- Holds a spray nozzle below a drone's motor pod.
- Datum: the pod's underside.
- Top: pushed up into a silicone sleeve of 15.5 mm bore, which ends 65 mm down. An ear clamp, 7 mm wide, closes the sleeve on the rod from 54 to 61 mm down. The rod may start no higher than 40 mm down, so that the sleeve can bend above it.
- Bottom: the nozzle's plain spigot, 12.9 mm across and 14 long, on an 18 mm shoulder. A 2.9 mm tapping screw enters it from the side, 8 mm above the shoulder.
- The nozzle's tip is 60 mm below that shoulder and must hang 180 to 230 mm below the pod.
- Side load: 10 N at the tip. The liquid has its own hose.
- Wet with pesticide in use; 8,000 needed each year.

Since the liquid runs outside, the rod is only a strut, and standard tube will do. I take 16 x 13 mm in 6061-T6. The bore slides over the 12.9 mm spigot, and the outside stretches the sleeve by 0.5 mm, so that it sits without play; the ear clamp gives the grip.

At 101 mm long it starts 40 mm down and puts the nozzle's tip 201 mm below the pod, inside the range. The sleeve holds 25 mm of it.

Bending is small: 10 N x 136 mm at the sleeve's end, over 227 mm³, is 6 MPa. The wall follows from the two fits, not from strength.

One 3.1 mm hole, 8 mm from the lower end and through one wall only, lets the screw pass and bite in the spigot. The tube is sawn, drilled in a jig and tumbled, so that its edge doesn't cut the silicone, then anodised black against the spray.

The model, in build123d:

```python
"""Drop rod. Its lower end is at z = 0, and z points up.
ROD_Z and ROD_SCREW_Z are heights from a level 24 mm above the pod's underside."""

import math
from collections import namedtuple
from build123d import *

PITCH = {3: 0.5, 4: 0.7, 5: 0.8, 6: 1}
ROD_D = 16
ROD_BORE = 13
ROD_Z = (-165, -64)
ROD_SCREW_Z = -157
STANDING = (Align.CENTER, Align.CENTER, Align.MIN)
Bore = namedtuple("Bore", "at way d depth kind", defaults=["drill"])  # kind: drill, ream, tap or blind tap


def slope(degrees):
    return math.tan(math.radians(degrees))


def toward(at, way):
    """The place whose z points along way."""
    return Location(Plane(origin=at, z_dir=way))


def post(at, way, d, length, draft=0, mode=Mode.ADD):
    """A round feature of the part being built, d across at its foot, narrowing by the draft."""
    with Locations(toward(at, way)):
        if draft:
            Cone(d / 2, d / 2 - length * slope(draft), length, align=STANDING, mode=mode)
        else:
            Cylinder(d / 2, length, align=STANDING, mode=mode)


def bores(holes):
    """Machined holes of the part being built. A blind thread has three pitches of tap drill, and its point, beyond it."""
    for hole in holes:
        post(hole.at, hole.way, hole.d, hole.depth, mode=Mode.SUBTRACT)
        if hole.kind == "blind tap":
            core, depth = hole.d - PITCH[hole.d], hole.depth + 3 * PITCH[hole.d]
            post(hole.at, hole.way, core, depth, mode=Mode.SUBTRACT)
            with Locations(toward(Vector(hole.at) + Vector(hole.way) * depth, hole.way)):
                Cone(core / 2, 0, 0.3 * core, align=STANDING, mode=Mode.SUBTRACT)


ROD_HOLES = [Bore((0, -ROD_D / 2, ROD_SCREW_Z - ROD_Z[0]), (0, 1, 0), 3.1, 3)]
outer = ROD_D
bore = ROD_BORE
length = ROD_Z[1] - ROD_Z[0]
holes = ROD_HOLES

with BuildPart() as part:
    with BuildSketch():
        Circle(outer / 2)
        Circle(bore / 2, mode=Mode.SUBTRACT)
    extrude(amount=length)
    bores(holes)

result = part.part
```
